Top half of a slide-in battery for a small quadcopter. Datum: middle of the battery's front face at its underside; y to the rear, z up, mm.

- The base's rim is at z 5.5, 28 x 57.5, corners 2. Screws of 1.4 come up at x −10.6, y 3.6 (clamping a board whose top is z 4.2) and at x 10.6, y 54.7 (boss top z 5.5).
- Openings: front socket 8.4 wide, z 4.2 to 8.4; charging socket on the +x side, 7.5 wide at y 7.4, z 4.2 to 6.8; lamp below x −2.4, y 11.6.
- The cell's top is z 8.5, back to y 51.6, and may swell.
- In the aircraft a circuit board lies over it at z 11.6, as far as y 43.2. The tail wall, y 48.2 to 49.2, has an opening 28.5 wide up to z 11.4, and 16 wide from there up to z 12.6.

The battery must lock behind that wall and come free by thumb with under 6 N. 500,000 a year.

A shallow ABS tub with 1 mm walls and its top at z 11 clears the circuit board by 0.6 mm. Moulding lets the lock be part of it.

The lock is a tongue, 15 mm wide and 1.4 mm thick, rooted at y 33 and freed by a 1 mm gap at each side. It passes 0.3 mm under the circuit board's rear edge and steps up behind it, so that 2.5 mm remains over the cell there for pressing and some swelling. Its barb reaches z 13.6 and hooks 1 mm behind the tail wall.

The thumb presses on a ribbed ramp outside the wall, about 20 mm from the root. Moving the barb 1 mm there takes about 4.5 N (E 2,200 MPa, I = 15 × 1.4³ / 12), at 4.5 × 20 / 4.9 = 18 MPa, which ABS stands many times.

Two bosses meet the screws, each tied to the nearest end wall by a rib. The rim is notched for both sockets, and a 1.4 mm hole shows the lamp.

CAD program (build123d, mm):

```python
"""Battery lid."""

import math
from collections import namedtuple
from build123d import *

WALL = 1.0  # ABS mouldings
BOARD = 0.8  # circuit boards
Screw = namedtuple("Screw", "d pilot clear sink boss")
SMALL = Screw(1.4, 1.1, 1.6, 2.9, 3.0)  # wafer-head tapping screw: thread, pilot hole, clearance hole, counterbore, boss
PILOT_DEPTH, PIN_DRAFT = 3.9, 0.6  # of the small screws' holes
FLOOR_Z = 16.5  # in the aircraft's own heights: underside of the floor that carries the battery
TAIL_Y = 49.5
PACK_AT = (0, 0.3, FLOOR_Z + WALL + 0.1)
PACK_W = 28
PACK_L = 57.5
PACK_H = 11
PACK_SEAM = 5.5
PACK_SCREWS = [(-10.6, 3.6, 3.4, 2.5), (10.6, PACK_L - 2.8, PACK_SEAM, 3.8)]  # x, y, heights of the lower boss and of the head's seat
PACK_BOARD_Z = 3.4
JACK_W = 8.4
JACK_H = 4.2
USB_Y = 7.4
USB_W = 7.5
USB_H = 2.6
CHARGE_LAMP, CHARGE_WINDOW_D = (-2.4, 11.6), 1.4
LATCH_W, LATCH_T, LATCH_Y0, LATCH_KNEE, LATCH_Y1 = 15, 1.4, 33, 43.6, PACK_L - 2
LATCH_RISE = 1.4
LATCH_BARB = 1.2
THUMB_L, THUMB_H, THUMB_RIBS, THUMB_RIB_H = 5.4, 1.8, 3, 0.6
LATCH_CATCH = TAIL_Y - WALL - PACK_AT[1] - 0.35
CUT = Mode.SUBTRACT


def tan(degrees):
    return math.tan(math.radians(degrees))


def oblong(width, length, x=0, y=0, r=0):
    return [(x + i * width / 2, y + j * length / 2, r) for i, j in ((1, -1), (1, 1), (-1, 1), (-1, -1))]


def outline(corners, z=0, inset=0):
    """A face through anticlockwise corners (x, y, radius), drawn in by inset."""
    points, turns = [Vector(x, y, z) for x, y, _ in corners], []
    for before, here, after, corner in zip(points[-1:] + points, points, points[1:] + points[:1], corners):
        a, b = (here - before).normalized(), (after - here).normalized()
        inward = Vector(-a.Y - b.Y, a.X + b.X, 0) / (1 + a.dot(b))
        tip, turn = here + inward * inset, math.atan2(a.cross(b).Z, a.dot(b))
        radius = max(corner[2] - math.copysign(1, turn) * inset, 0.2) if corner[2] else 0
        run = radius * math.tan(abs(turn) / 2)
        turns.append((tip - a * run, tip + (b - a).normalized() * radius * (1 / math.cos(turn / 2) - 1), tip + b * run, radius))
    edges = []
    for (start, middle, end, radius), following in zip(turns, turns[1:] + turns[:1]):
        edges += [Edge.make_three_point_arc(start, middle, end)] if radius else []
        edges.append(Edge.make_line(end, following[0]))
    return Face(Wire(edges))


def tapered(corners, *levels):
    """A drafted extrusion of an outline through levels (z, inset)."""
    return Solid.make_loft([outline(corners, z, inset).outer_wire() for z, inset in levels], ruled=True)


def prism(corners, z0, z1, inset=0):
    return Solid.extrude(outline(corners, z0, inset), (0, 0, z1 - z0))


def peg(x, y, z0, z1, d0, d1=None):
    """An upright round, d0 across at z0 and d1 at z1."""
    foot = Plane((x, y, z0))
    return Solid.make_cone(d0 / 2, d1 / 2, z1 - z0, foot) if d1 and d1 != d0 else Solid.make_cylinder(d0 / 2, z1 - z0, foot)


def bosses(places, z0, z1, d0, d1=None):
    add([peg(x, y, z0, z1, d0, d1) for x, y in places])


def holes(places, z0, z1, d0, d1=None):
    add([peg(x, y, z0, z1, d0, d1) for x, y in places], mode=CUT)


def pilots(places, mouth, floor, screw):
    """Drafted holes that a tapping screw forms its thread in."""
    (z0, d0), (z1, d1) = sorted([(mouth, screw.pilot + 0.05), (floor, screw.pilot + 0.05 - 2 * abs(floor - mouth) * tan(PIN_DRAFT))])
    holes(places, z0, z1, d0, d1)


def case_half(rim_z, face_z):
    """A shallow tub from its rim to its outer face."""
    shape, way = oblong(PACK_W, PACK_L, 0, PACK_L / 2, 2), math.copysign(1, face_z - rim_z)
    outer = tapered(shape, *sorted([(rim_z, 0), (face_z - 0.5 * way, 0.1), (face_z, 0.6)]))
    return outer - tapered(shape, *sorted([(rim_z, WALL), (face_z - WALL * way, WALL + 0.1)]))


def case_ports():
    top = PACK_BOARD_Z + BOARD
    return [prism(oblong(JACK_W + 0.3, 1.6, 0, 0.6), top - 0.1, top + JACK_H + 0.1), prism(oblong(1.6, USB_W + 0.6, PACK_W / 2 - 0.6, USB_Y), top - 0.2, top + USB_H + 0.3)]


def latch_gap():
    middle, length = (LATCH_Y0 + LATCH_Y1) / 2, LATCH_Y1 - LATCH_Y0
    return prism(oblong(LATCH_W + 2, length + 0.9, 0, middle + 0.45), PACK_H - WALL, PACK_H) - prism(oblong(LATCH_W, length + 1, 0, middle - 0.5), 0, 2 * PACK_H)


def charge_window():
    return peg(*CHARGE_LAMP, PACK_H - WALL, PACK_H, CHARGE_WINDOW_D)


with BuildPart() as lid:
    add(case_half(PACK_SEAM, PACK_H))
    for x, y, top, _ in PACK_SCREWS:
        seat = top + BOARD * (top < PACK_SEAM)
        bosses([(x, y)], seat, PACK_H - WALL, SMALL.boss, SMALL.boss + 0.2)
        wall_y = WALL / 2 if y < PACK_L / 2 else PACK_L - WALL / 2
        add(tapered(oblong(SMALL.boss - 0.6, abs(wall_y - y), x, (wall_y + y) / 2), (PACK_SEAM, 0), (PACK_H - WALL, -0.06)))  # ties it to the wall
        pilots([(x, y)], seat, seat + PILOT_DEPTH, SMALL)
    add(latch_gap(), mode=CUT)
    add(prism(oblong(LATCH_W, LATCH_Y1 - LATCH_Y0, 0, (LATCH_Y0 + LATCH_Y1) / 2), PACK_SEAM, PACK_H), mode=CUT)
    with BuildSketch(Plane.YZ):  # the tongue, from its root: lead-in, barb, and the ribbed thumb pad behind the tail
        knee, top, barb = PACK_H + 0.3, PACK_H + LATCH_RISE, PACK_H + LATCH_RISE + LATCH_BARB
        Polygon((LATCH_Y0 - 2, PACK_H - WALL), (LATCH_Y0, PACK_H - LATCH_T), (LATCH_KNEE, knee - LATCH_T), (LATCH_CATCH - 1.5, PACK_H), (LATCH_Y1, PACK_H),
                (LATCH_Y1, top + THUMB_H), (LATCH_Y1 - THUMB_L, top), (LATCH_CATCH, top), (LATCH_CATCH, barb), (LATCH_CATCH - 0.4, barb), (LATCH_KNEE, knee),
                (LATCH_Y0, PACK_H), (LATCH_Y0 - 2, PACK_H), align=None)
        with Locations([(LATCH_Y1 - THUMB_L * k / THUMB_RIBS - 0.5, top + THUMB_H * (1 - k / THUMB_RIBS) - 0.4) for k in range(THUMB_RIBS)]):
            Trapezoid(1, THUMB_RIB_H + 0.4, 83, align=(Align.CENTER, Align.MIN))
    extrude(amount=LATCH_W / 2, both=True)
    add([*case_ports(), charge_window()], mode=CUT)

result = lid.part
```
